The traction battery of an electric van has 24 cells in series. This part connects one cell's terminal to the next.

- Terminals: flat aluminium posts of 18 mm diameter with an M6 thread, 55 mm apart, all at one height
- The same 55 mm applies along a row and where the two rows join
- The next terminal in line stands 55 mm beyond each joined terminal, centre to centre; keep at least 10 mm away from its post
- Current: 120 A steady, 280 A for short peaks
- Heating at each link under 1 W at steady current
- Closed, dry case; temperature changes and vibration
- 34,500 a year

At 34,500 a year, a part this simple pays for a blanking tool, so I stamp it from 3 mm copper strip. It is flat because all terminals share one height.

The bar is 79 by 24 mm with two 6.6 mm holes at 55 mm. At 24 mm wide it covers the whole 18 mm post, and it ends 12 mm past each hole, leaving 34 mm to the next post.

The narrowest section is beside a hole: (24 - 6.6) × 3 = 52 mm². That carries 2.3 A/mm² steadily and 5.4 A/mm² at the peak. Between the holes the resistance is about 13 microohms, so 120 A makes only 0.2 W. The limit of 1 W also covers the two bolted joints: that leaves them 0.8 W, so each must stay under 28 microohms.

Bare copper on aluminium corrodes, and the joint would slowly heat up, so the bar gets 5 micrometres of nickel where it meets the posts. Tumbling first takes off the burrs, which would otherwise hold the bar off the post.

CAD program (build123d, mm):

```python
"""Busbar."""

from build123d import *

CELL_PITCH = 55
FAR = 3000


def about(size, middle=0.0):
    return middle - size / 2, middle + size / 2


def through(sketch, start=-FAR, end=FAR):
    """A sketch on a main plane, drawn out along the positive axis that is square to it."""
    way = Vector(*(abs(v) for v in sketch.faces()[0].normal_at()))
    return [Solid.extrude(face.translate(way * start), way * (end - start)) for face in sketch.faces()]


def bores(plane, d, spots=((0, 0),), start=-FAR, end=FAR):
    """Cylinders at these places of a main plane."""
    with BuildSketch(plane) as rounds:
        with Locations(list(spots)):
            Circle(d / 2)
    return through(rounds.sketch, start, end)


def flat(size, t, *holes, corner=3, centre=(0, 0)):
    """A rectangle of sheet on z = 0."""
    with BuildPart() as sheet:
        with BuildSketch(), Locations(centre):
            RectangleRounded(*size, corner)
        extrude(amount=t)
        for group in holes:
            add(group, mode=Mode.SUBTRACT)
    return sheet.part


result = flat((CELL_PITCH + 24, 24), 3, bores(Plane.XY, 6.6, [(x, 0) for x in about(CELL_PITCH)]), corner=5)
```
